On a robot's turret, the 1.5 mm steel lid of a cable box has a window, 38 mm fore and aft and 75 mm across, through which a customer can lead extra cables forward. This part keeps falling swarf and drips out of it, and leaves a way out to the front at least 38 mm high and 75 mm wide. Measured from the window's middle, the lid's outer edge is 52.5 mm to the side, and screw heads of 8.5 mm stand 33 mm behind and 32 mm ahead. The turret's cheek stands 42 mm ahead, from 25.5 mm inward to 36.5 mm outward of the middle, and rises about 48 mm above the lid on its inner half and 40 mm on its outer. It never has to come off the lid, and may be knocked by a hand. 1,500 a year are needed.

A roof with two sides and a front keeps swarf and drips out. It is open to the rear, as the cheek is in the way at the front. I fold it from one laser-cut blank of 1.52 mm DC01 with three bends: two for the sides and one for the front flap. The sheet is as thick as the lid, so the two weld well, and welding needs no flanges or screws, for which there is no room.

The hood is 50 mm long, between the two rows of screw heads, and 103 mm wide, just inside the lid's edge. It stands 45.5 mm high and leaves a mouth 44 mm high and 100 mm wide to the rear, where the lid is clear but for the screw heads. With the mouth to the front, the cheek would stand 17 mm ahead of it and cover 62 mm of its width, so the clear way would be only 24 mm on the inner side and 14 mm on the outer, not 75 mm. A taller hood with its mouth above the cheek doesn't cure that: 46 mm further on, the cheek's inner half rises to 82 mm above the lid and carries the transport bracket, which leaves 34 mm of height under it, not 38 mm. So the cables leave to the rear, bend round the hood's outer side and run forward past the cheek. That still misses the way out to the front, which the flap shuts: the cables get there only by this detour, outside the lid's edge. The lead engineer must choose before any hood is welded: ask the customer to agree to the detour, or have the window moved in the lid. At the flap's corners the sides and the flap stop 4 mm short, so the bends don't tear into each other. That leaves narrow slits, which I accept for a splash guard. Paint follows after welding.

The part in FreeCAD (millimetres):

```python
"""Cable hood, drawn where it sits on the robot, with x forward and z up.
The window's middle is at x = -105, y = -123.5, and the lid's top at z = 263.52."""

from math import sin, tan
import FreeCAD as App
import Part
from FreeCAD import Vector


def rounded(*corners):
    """A face with an outline through corners (x, y, z) or (x, y, z, radius)."""
    out = []
    for before, here, after in zip(corners[-1:] + corners[:-1], corners, corners[1:] + corners[:1]):
        p = Vector(*here[:3])
        a, b = (Vector(*before[:3]) - p).normalize(), (Vector(*after[:3]) - p).normalize()
        half, r = a.getAngle(b) / 2, sum(here[3:])
        arc = (p + a * (r / tan(half)), p + (a + b).normalize() * (r / sin(half) - r), p + b * (r / tan(half))) if r else (p,)
        out.append(arc)
    edges = []
    for corner, following in zip(out, out[1:] + out[:1]):
        if len(corner) == 3:
            edges.append(Part.Arc(*corner).toShape())
        edges.append(Part.LineSegment(corner[-1], following[0]).toShape())
    return Part.Face(Part.Wire(edges))


LID_T = 1.52
JUNCTION_TOP = 262
JUNCTION_WING = 176
HOOD_X, HOOD_Y, HOOD_TOP, HOOD_BEND, HOOD_RELIEF = (-130, -80), (-JUNCTION_WING + 1, -72), 309, 1.6, 4

(x0, x1), (y0, y1), foot = HOOD_X, HOOD_Y, JUNCTION_TOP + LID_T
bend, inner = HOOD_BEND + LID_T, HOOD_TOP - LID_T
arch = rounded((x0, y0, foot), (x0, y0, HOOD_TOP, bend), (x0, y1, HOOD_TOP, bend), (x0, y1, foot),
               (x0, y1 - LID_T, foot), (x0, y1 - LID_T, inner, HOOD_BEND),
               (x0, y0 + LID_T, inner, HOOD_BEND), (x0, y0 + LID_T, foot))
# The flap is at the front and the mouth at the rear, as the turret's cheek stands close ahead
y = y0 + HOOD_RELIEF
flap = rounded((x1, y, foot), (x1, y, HOOD_TOP, bend), (x1 - 6, y, HOOD_TOP), (x1 - 6, y, inner),
               (x1 - LID_T, y, inner, HOOD_BEND), (x1 - LID_T, y, foot))
hood = arch.extrude(Vector(x1 - x0 - HOOD_RELIEF, 0, 0))
hood = hood.fuse(flap.extrude(Vector(0, y1 - y0 - 2 * HOOD_RELIEF, 0))).removeSplitter()

result = hood
Part.show(result)
```
